- Carries the index finger's first cuff in a hand exoskeleton and turns 55° about the knuckle.
- Datum: knuckle centre, x to the fingertip, y up, z across.
- Runs between fixed cheeks whose inner faces are at z = ±4.8. On each side three cam followers (2 mm stud, M2 end, 4 mm long; 0.7 mm side plate under the ring) sit at radius 35 (142°, 125°) and 27.4 (133°). Each ring starts level with the cheek.
- A 5 mm ball at (−32.5, 31) pushes and pulls with 22 N. Its 2.4 mm neck points backward, and swings 61° down relative to this part. A cap with one M2.5 screw closes over the ball.
- The finger's outer stage clamps on both sides with two M2 screws at y = 17.75, 9 mm apart. The rear one must set anywhere from x = 3 to 9.
- The cuff's 2.22 mm lug shares the front screw. Cuff load: up to 82 N.
- 150 a year.

Ball seat, roller holes and rail must keep their places to a few hundredths, so I mill them in one block of 7075-T6 and hard anodise it. It is 9.2 mm wide, which leaves 0.2 mm to each cheek.

Roller studs go into holes that are reamed to 2 mm at the mouth and tapped M2 further in. All reamed and tapped holes are plugged for the anodising: a hard coat 0.03 mm thick grows outward by half of that, which would close a 2 mm hole by 0.03 mm and keep the stud out. A 4.4 mm spot face, 0.5 mm deep, sinks each side plate so that the ring starts level with the cheek.

The head holds the lower half of the ball. Its seat is tilted 32°, which puts the neck's whole swing below the joint line, so the cap needs no slot. A 3 mm slot in the head lets the neck pass.

The front is a rail 5.5 mm high. One slot, 2.2 mm wide and 15 mm between its end centres, takes both clamp screws: 6 mm of adjustment plus their 9 mm spacing. A 2.3 mm fork splits the rail for the cuff's lug, so cuff and outer stage move together.

CAD program (OpenSCAD, mm):

```openscad
// Index proximal follower.

$fn = 96;
eps = 0.01;

PHALANX = [44, 50, 47, 41];  // knuckle to middle joint: index, middle, ring, little
MCP_TRACKS = [[35, [142, 125]], [27.4, [133]]];
GUIDE_GAP = 9.6;
FOLLOWER_W = 9.2;
ROLLER_STUD = [2, 4];
ROLLER_PLATE = 0.7;
ROLLER_SEAT_D = 4.4;
ROLLER_SEAT_Z = GUIDE_GAP / 2 - ROLLER_PLATE;  // a spot face brings the ring in line with the cheek
BALL = [-32.5, 31];
BALL_D = 5;
NECK_SLOT = 3;
HEAD_TILT = 32;
HEAD_R = 4.2;
CAP_END = 9;
CAP_STEP = 7;
CAP_SCREW_X = 5.5;
CAP_HOLE = 8.5;
TAKE_UP = 1.5;
SEAT_Y = 15;  // underside and height of the finger-length rail
RAIL_H = 5.5;
LUG_Y = SEAT_Y + RAIL_H / 2;
RAIL_SCREWS = [-38, -29];  // the second stage slides along a slot in the rail, and two screws clamp its cheeks on it
RAIL_SLOT_W = 2.2;
SHORTEST = 41;  // here the two guides all but meet; a smaller hand takes the next size of brace
PHALANX_RANGES = [for (l = PHALANX) [max(l - 2 * TAKE_UP, SHORTEST), l + 2 * TAKE_UP]];  // 41 to 47, 47 to 53, 44 to 50, 41 to 44: each finger's span of adjustment
RAIL_START = SHORTEST + RAIL_SCREWS[0] - RAIL_H / 2;
FORK = 2.3;
LUG_ROOM = 3.8;
ARC_STEP = 2;  // degrees per facet of the outline's arcs

function polar(r, angle) = r * [cos(angle), sin(angle)];

function unit(v) = v / norm(v);

// The points that round corner p, between a and b, to radius r.
function corner(a, p, b, r) =
    r == 0 ? [p] :
    let (
        u = unit(a - p),
        v = unit(b - p),
        half = acos(u * v) / 2,
        centre = p + unit(u + v) * r / sin(half),
        from = p + u * r / tan(half) - centre,
        start = atan2(from.y, from.x),
        turn = sign(v.x * u.y - v.y * u.x) * (180 - 2 * half),
        steps = ceil(abs(turn) / ARC_STEP)
    )
    [for (i = [0 : steps]) centre + polar(r, start + turn * i / steps)];

// A face inside corners [x, y, radius].
module outline(corners) {
    n = len(corners);
    xy = [for (c = corners) [c.x, c.y]];
    polygon([
        for (i = [0 : n - 1])
            each corner(xy[(i + n - 1) % n], xy[i], xy[(i + 1) % n], corners[i][2])
    ]);
}

module slot(length, width) {
    hull()
        for (x = [-length / 2, length / 2])
            translate([x, 0]) circle(d = width);
}

module at_head() {
    translate([BALL.x, BALL.y, 0]) rotate([0, 0, -HEAD_TILT]) children();
}

function spot(x, y) = BALL + x * polar(1, -HEAD_TILT) + y * polar(1, 90 - HEAD_TILT);

function axles(tracks) = [for (track = tracks) for (angle = track[1]) polar(track[0], angle)];

// The first follower's side: ball seat, arc and a rail that ends at x = end.
module follower_side(end) {
    top = SEAT_Y + RAIL_H;
    nose = [[end, SEAT_Y, 2.5], [end, top, 2.5], [11.5, top, 2]];
    head = [
        for (c = [
            [CAP_END, CAP_STEP, 1], [CAP_END, 0, 0], [-HEAD_R, 0, 0],
            [-HEAD_R, -HEAD_R, 3.8], [3, -HEAD_R, 3], [8.2, -8.4, 3]
        ])
            let (p = spot(c.x, c.y)) [p.x, p.y, c[2]]
    ];
    outline(concat(
        head,
        [[-19.5, 14, 1], [-15.5, 14, 1], [-9.5, 21, 12], [-1.5, 21, 3], [RAIL_START, SEAT_Y, 1]],
        nose,
        [[6, 28.5, 12], [-7, 35, 18]]
    ));
}

module follower(end, fork_from) {
    difference() {
        // the round head is no wider than its neck, as it passes between the guide's cheeks
        linear_extrude(FOLLOWER_W, center = true) follower_side(end);

        // for the CFS 2 studs: reamed 2 H7 at each mouth, tapped M2 between
        for (at = axles(MCP_TRACKS))
            translate([at.x, at.y, 0]) {
                cylinder(d = ROLLER_STUD[0], h = FOLLOWER_W + 2 * eps, center = true);
                for (side = [0, 1])
                    mirror([0, 0, side])
                        translate([0, 0, ROLLER_SEAT_Z])
                            cylinder(d = ROLLER_SEAT_D, h = FOLLOWER_W / 2 - ROLLER_SEAT_Z + eps);
            }

        // takes the strap holder's lug
        translate([fork_from + 15, 20, 0]) cube([30, 30, FORK], center = true);

        at_head() {
            sphere(d = BALL_D);

            // the stud's neck swings down through here
            rotate([90, 0, 0])
                translate([-5, 0, -eps])
                    linear_extrude(HEAD_R + 0.3 + eps) slot(10, NECK_SLOT);

            translate([CAP_SCREW_X, 0, 0])
                rotate([90, 0, 0])
                    translate([0, 0, -eps]) cylinder(r = 1.25, h = CAP_HOLE + eps);
        }
    }
}

// Where a finger's rail ends, and where its fork begins.
function rail_end(finger) = PHALANX_RANGES[finger][1] + RAIL_SCREWS[1] + RAIL_H / 2;
function fork_start(finger) = PHALANX_RANGES[finger][0] + RAIL_SCREWS[1] - LUG_ROOM;

module rail_slot(finger) {
    span = PHALANX_RANGES[finger] + RAIL_SCREWS;
    translate([(span[0] + span[1]) / 2, LUG_Y])
        slot(span[1] - span[0], RAIL_SLOT_W);
}

finger = 0;

difference() {
    follower(rail_end(finger), fork_start(finger));
    linear_extrude(2 * FOLLOWER_W, center = true) rail_slot(finger);
}
```
